- Housing of a joystick: it holds the ball pivot, the return spring's seat and four microswitches. 30,000 a year, indoors.
- Datum: pivot centre, z up the shaft (mm).
- Steel mounting plate above: underside at z 0, 18.5 hole on the axis, M4 threads on 40 (x) by 84 (y).
- Acetal pivot: 14 mm sphere, cut off at z -5 and 4. Its 7 mm shaft tilts 8° on both axes at once.
- A pull on the shaft lifts the pivot 2.5; it must not escape.
- Spring seat: 14 across, pressed upward at z -7 with 11 N or more, rocking on its rim.
- Switches: upper faces at z -10.85; 3.1 mm holes at (4.8, -29.35) for location and (-17.4, -19.05) for a 2.9 mm screw, repeated every 90°.
- Worst load: 330 N sideways at the pivot, with 230 N returning through the switches' fixings.

The pivot rubs here all day under load, so I want a stiff plastic unlike acetal: 30 % glass-filled nylon, injection moulded in one piece.

A flange of 68 x 97 x 2.5 mm lies against the plate, with four 4.5 mm holes for the M4 screws. The socket is a 14.2 mm sphere, 0.1 mm clear of the pivot. Above the pivot's centre the bore runs straight, so only the band from z -4.7 to 0 bears a sideways load. At 330 N over roughly 60 mm² it carries about 5.5 MPa, little for either plastic. A collar 18.2 mm across rises 2.5 mm into the plate's hole. It locates the body and also keeps the pivot guided when the shaft is pulled up.

Below, a hub ends at z -7 as the flat face on which the seat rocks. Its 10.6 mm opening clears the shaft on a full diagonal. Each switch gets a 3 mm pin, 4 mm long, and a 6 mm screw boss. A square skirt with a 1.6 mm wall runs through the pins' bosses and stiffens the thin flange.

The model, in OpenSCAD:

```openscad
// Lever body.

$fn = 96;

RIB = 1.6;
BOSS_D = 6;
PILOT_D = 2.3;
PIVOT_R = 7;
SEAT_Z = -7;
LIFT = 2.5;

// standard 84 x 40 lever fixing
BODY_T = 2.5;
BODY_SIZE = [68, 97];
BODY_FIXINGS = [40, 84];

// V3 microswitch to its data sheet: plunger 6.3 from the middle, trips at 0.8 to 1.6 of its 2.2
MICRO_Z = -16;
MICRO_T = 10.3;
MICRO_AT = [-6.3, -24.2];
MICRO_HOLE = [11.1, -5.15];
MICRO_REACH = -MICRO_Z - MICRO_T / 2;
PIN_L = 4;
MICRO_PIN = MICRO_AT + MICRO_HOLE;  // a 3 mm pin locates the plunger's end
MICRO_SCREW = MICRO_AT - MICRO_HOLE;

eps = 0.01;

// The point and its three quarter turns about the middle.
function quarters(at) = [
    [at[0], at[1]],
    [-at[1], at[0]],
    [-at[0], -at[1]],
    [at[1], -at[0]]
];

reach = MICRO_REACH;
skirt_w = -2 * MICRO_PIN[1];
middle = [[0, 0]];
screws = quarters(MICRO_SCREW);
pins = quarters(MICRO_PIN);

// Upright cones at the points, standing on z.
module cones(points, bottom_r, top_r, height, z) {
    for (p = points)
        translate([p[0], p[1], z])
            cylinder(h = height, r1 = bottom_r, r2 = top_r);
}

// A rounded square block, hanging from the underside of the flange.
// below and above lengthen it at its ends, along the same draft.
module skirt_block(width, corner, height, taper, below = 0, above = 0) {
    at = width / 2 - corner;
    hull()
        for (x = [-at, at], y = [-at, at])
            translate([x, y, -BODY_T - height - below])
                cylinder(
                    h = height + below + above,
                    r1 = corner - (height + below) * tan(taper),
                    r2 = corner + above * tan(taper)
                );
}

module skirt() {
    difference() {
        skirt_block(skirt_w + RIB, 3, reach - BODY_T, 0.5, above = eps);
        skirt_block(skirt_w - RIB, 3 - RIB, reach - BODY_T, -0.5, below = eps, above = 2 * eps);
    }
}

module flange() {
    translate([0, 0, -BODY_T])
        linear_extrude(BODY_T)
            offset(r = 4)
                offset(delta = -4)
                    square(BODY_SIZE, center = true);
}

// A half ball, open to the top through a slight cone.
module socket() {
    r = PIVOT_R + 0.1;
    rotate_extrude()
        polygon(concat(
            [for (a = [-90 : 3.75 : 0]) r * [cos(a), sin(a)]],
            [[PIVOT_R + 0.15, LIFT + eps], [0, LIFT + eps]]
        ));
}

difference() {
    union() {
        flange();
        cones(middle, 8.9, 9.1, -SEAT_Z, SEAT_Z);  // the spring seat rocks on its lower face
        cones(middle, 9.1, 9, LIFT + eps, -eps);  // keeps the pivot from climbing out of its socket
        skirt();
        cones(screws, BOSS_D / 2, BOSS_D / 2 + 0.2, reach - 1, -reach);
        cones(pins, 2.5, 2.7, reach - 1, -reach);
        cones(pins, 1.45, 1.5, PIN_L + eps, -reach - PIN_L);
    }
    cones(screws, PILOT_D / 2 + 0.1, PILOT_D / 2, reach - 1.2 + eps, -reach - eps);
    cones(pins, 1.1, 1.3, reach - 2 + eps, 2 - reach);
    socket();
    translate([0, 0, SEAT_Z - eps])
        cylinder(h = LIFT - SEAT_Z + 2 * eps, r = 5.3);
    for (x = [-1, 1], y = [-1, 1])
        translate([x * BODY_FIXINGS[0] / 2, y * BODY_FIXINGS[1] / 2, -BODY_T - eps])
            cylinder(h = BODY_T + 2 * eps, r = 2.25);
}
```
